Four of these hang a hobby servo under a gripper's base plate, and they decide how well its gears mesh.

- Datum: the upper face of the servo's plastic ear. The ear is 2.5 mm thick, with 4.4 mm holes.
- The base plate is 2 mm thick, with reamed 4.4 mm holes in line with the ear's.
- The servo's fixed collar rises 9.1 mm above the datum and must not touch the plate. The underside of its turning horn's disc is 12.4 mm above the datum and must clear the plate's top. The horn's hub, 9 mm across, passes down through an 11 mm hole in the plate.
- An M3 screw runs through plate, spacer and ear, with a washer and nut under the ear. The nut will be done up hard by beginners.
- The servo may shift sideways by no more than about 0.1 mm either way.
- 3,200 a year.

The plate's underside has to lie between 9.1 and 10.4 mm above the ear. A body 10 mm long puts it 0.9 mm above the collar and leaves 0.4 mm under the horn's disc.

An M3 screw in 4.4 mm holes has 0.7 mm of play in the plate and 0.7 mm in the ear, so the servo could shift by 1.4 mm either way, far too much for the gears. So each end has a spigot: 4.35 mm across in the plate and 4.25 mm in the ear. Together they allow 0.025 + 0.075 = 0.1 mm either way.

The ear's spigot is 2.4 mm long in 2.5 mm of plastic. The washer squeezes the ear by 0.1 mm and then lands on metal, so a hard-driven nut cannot crush it. The plate's spigot is 1.8 mm long, short of the surface, so the screw head clamps the plate itself.

The body is 6 mm across with a 3.1 mm bore, turned from 6061-T6 bar. Edges of 0.2 mm lead the spigots in.

The model, in CadQuery:

```python
"""Spacer. Its shoulder stands on the servo's ear at z = 0."""

import cadquery as cq

SPACER = (6, 10)
SPACER_FOOT = (4.35, 1.8)  # spigot in a reamed hole of the base
SPACER_PILOT = (4.25, 2.4)  # spigot in the servo's ear: it sets the gears' centres, and stops the nut from crushing the ear
SPACER_EDGE = 0.2
BUSH_BORE = 3.1

spacer = (
    cq.Workplane("XY")
    .circle(SPACER[0] / 2)
    .extrude(SPACER[1])
    .union(cq.Workplane("XY").circle(SPACER_PILOT[0] / 2).extrude(-SPACER_PILOT[1]))
    .union(cq.Workplane("XY", origin=(0, 0, SPACER[1])).circle(SPACER_FOOT[0] / 2).extrude(SPACER_FOOT[1]))
    .faces("<Z or >Z")
    .edges()
    .chamfer(SPACER_EDGE)
    .faces(">Z")
    .workplane()
    .hole(BUSH_BORE)
)

result = spacer
```
